- Loaded side plate of a drone's retracting leg. Datum: the leg's hinge; x outward, y up, z = 0 on the plate's inner face, mm.
- Mounting bar on the inner face, from y 10 to 24: 5 mm dowels at x −20 and 31, M4 threads at x −10 and 21, all at y 17.
- Leg axle, 13.9 across: held at (0, 0) with its end at z = 0, tapped M4.
- Crank bush, 18 outside and 17 long with a 1 mm flange, at (44.5, −20). The crank's web turns 13 inward of z = 0, and the link pushes on the crank's pin 22.7 inward.
- Steel stop post, 6 across, at (31.7, −36.9).
- Servo outside, on 12 mm spacers: four M3 at x 9.65 and 59.15, y −15 and −25.
- Payload rail, 8 across, at (0, −68). A hopper runner lies on the plate at y −61.5.
- Landing: axle and crank are pushed apart with 4.7 kN; 94 N m goes to the bar.
- 20 a year.

The 4.7 kN acts between two seats only 49 mm apart, so I close that loop inside one piece of metal. Axle, stop post and crank all sit in one rib, 12 mm deep, on a 4 mm plate. Crank bush and axle then hold their distance without help from the servo.

With the plate the rib is 16 mm deep, just the bush's length under its flange. The bush bears with 4700 / (18 × 16) = 16 MPa on average. But the link pushes 18.7 mm inward of the bush's middle, which makes it 1 + 6 × 18.7 / 16 = 8 times as much at the inner edge: about 130 MPa on the rib, and 147 MPa in the 16 mm bore. 7075 bears that, and so does a PTFE-lined steel bush, which takes about 250 MPa at rest. Round the axle the rib has a radius of 9.5 mm, which keeps it under the bar.

Two dowels 51 mm apart take 94 N m with 1.8 kN each, or about 92 MPa on 4 mm of plate. 7075 bears that with room to spare. The M4 screws only hold the plate on.

Below, a finger carries rail and runner, with a slot to save weight. Two of the servo's four threads run on into the rib. At 20 a year the plate is milled from solid.

The part in CadQuery (millimetres):

```python
"""Servo plate. Axle and crank both sit in its boss, so the link's 470 N of standing and 4700 N of landing go past the servo"""

import math
import cadquery as cq

LOWER_Z = 402
M4_CLEAR = 4.5
LEG_Z = 378
FRAME_T = 4
FRAME_TOP = LOWER_Z - LEG_Z
BAR_H = 14
BAR_SCREWS, BAR_DOWELS = ([(x, FRAME_TOP - BAR_H / 2) for x in xs] for xs in ((-10, 21), (-20, 31)))  # in each plate
DOWEL_HOLE = 5.02
CROSS_D = 14
BOSS_H, AXLE_BOSS, STOP_BOSS, CRANK_BOSS, STOP_SEAT = 12, 9.5, 6.5, 12.5, 5.97  # on the servo plate
POST_D = 6
SERVO_AT = (44.5, -20)
OVER_CENTRE = 4
CRANK_HUB = 13
STOP_ARM = 14
EAR_TAP = 7
JOURNAL_D = 16
LINER_T = 1
SERVO_L = 40.4
SERVO_AXIS = 10.1
SERVO_MID = SERVO_AXIS - SERVO_L / 2
SERVO_HOLES = [(SERVO_MID + x, y) for x in (-24.75, 24.75) for y in (-5, 5)]
RAIL_Z = 310
RAIL_HOLE = 8.1
HOPPER_TOP = 323
RIB_T = 3
RUNNER_FLOOR = 3.5
RUNNER_Z = HOPPER_TOP - RIB_T - RUNNER_FLOOR - 0.05


def turned(x, y, angle):
    c, s = math.cos(math.radians(angle)), math.sin(math.radians(angle))
    return x * c - y * s, x * s + y * c


def polar(r, angle, centre=(0, 0)):
    x, y = turned(r, 0, angle)
    return centre[0] + x, centre[1] + y


def outline(*corners):
    """The taut band round circles (x, y, r), counter-clockwise; r = 0 is a corner, a negative r a hollow."""
    pairs = list(zip(corners, corners[1:] + corners[:1]))
    normals = [math.degrees(math.atan2(b[1] - a[1], b[0] - a[0]) - math.acos((a[2] - b[2]) / math.dist(a[:2], b[:2]))) for a, b in pairs]
    band = cq.Workplane("XY").moveTo(*polar(corners[0][2], normals[-1], corners[0]))
    for k, (a, b) in enumerate(pairs):
        arrive, leave = normals[k - 1], normals[k]
        if a[2]:
            sweep = (leave - arrive) % 360 if a[2] > 0 else -((arrive - leave) % 360)
            band = band.threePointArc(polar(a[2], arrive + sweep / 2, a), polar(a[2], leave, a))
        band = band.lineTo(*polar(b[2], leave, b))
    return band.close()


CRANK_DOWN = 180 + OVER_CENTRE
STOP_AT = polar(CRANK_HUB + POST_D / 2, CRANK_DOWN + 90, polar(STOP_ARM, CRANK_DOWN, SERVO_AT))
RAIL_AT = (0, RAIL_Z - LEG_Z)


def retract_plan():
    """What both plates of a retract share. The finger at the foot carries the payload rail, and the hopper's runner lies on it."""
    ledge = RUNNER_Z - LEG_Z
    return (
        outline((-22, FRAME_TOP - 4, 4), (-14, -27, 5), (3, -46, -5), (4, ledge + 4, -4), (-11.5, ledge - 2, 2), (-7.5, RAIL_AT[1] - 5, 6),
                (31, RAIL_AT[1] - 5, 6), (43, -47, -6), (62, -28, 5), (57, 6, 7), (35, FRAME_TOP - 4, 4))
        .pushPoints(BAR_SCREWS).circle(M4_CLEAR / 2)
        .pushPoints(BAR_DOWELS).circle(DOWEL_HOLE / 2)
        .pushPoints([RAIL_AT]).circle(RAIL_HOLE / 2)
        .pushPoints([(23, RAIL_AT[1] + 10)]).slot2D(24, 12, 90)
    )


def crank_boss():
    """One rib joins the seats of the axle, the stop post and the crank."""
    ears = [(SERVO_AT[0] + x, SERVO_AT[1] + y, 3.5) for x, y in SERVO_HOLES[2:]]
    return outline((0, 0, AXLE_BOSS), (13.5, -21.5, -10), (*STOP_AT, STOP_BOSS), *ears, (*SERVO_AT, CRANK_BOSS), (25, 4, -10))


plate = retract_plan().extrude(FRAME_T).union(crank_boss().extrude(-BOSS_H))
plate = (
    plate.faces("<Z").workplane(origin=(*SERVO_AT, -BOSS_H))
    .cskHole(JOURNAL_D + 2 * LINER_T, JOURNAL_D + 2 * LINER_T + 1.6, 90)
    .faces("<Z").workplane(origin=(0, 0, -BOSS_H))
    .cskHole(CROSS_D, CROSS_D + 0.8, 90, BOSS_H)
    .faces("<Z").workplane(origin=(0, 0, -BOSS_H))
    .hole(M4_CLEAR)
)
plate = (
    plate.faces(">Z").workplane(origin=(*SERVO_AT, FRAME_T))
    .pushPoints(SERVO_HOLES).hole(3, EAR_TAP)
    .faces(">Z").workplane(origin=(*SERVO_AT, FRAME_T))
    .pushPoints(SERVO_HOLES).hole(2.5, EAR_TAP + 2)
    .faces(">Z").workplane(origin=(*STOP_AT, FRAME_T))
    .hole(STOP_SEAT)
)

result = plate
```
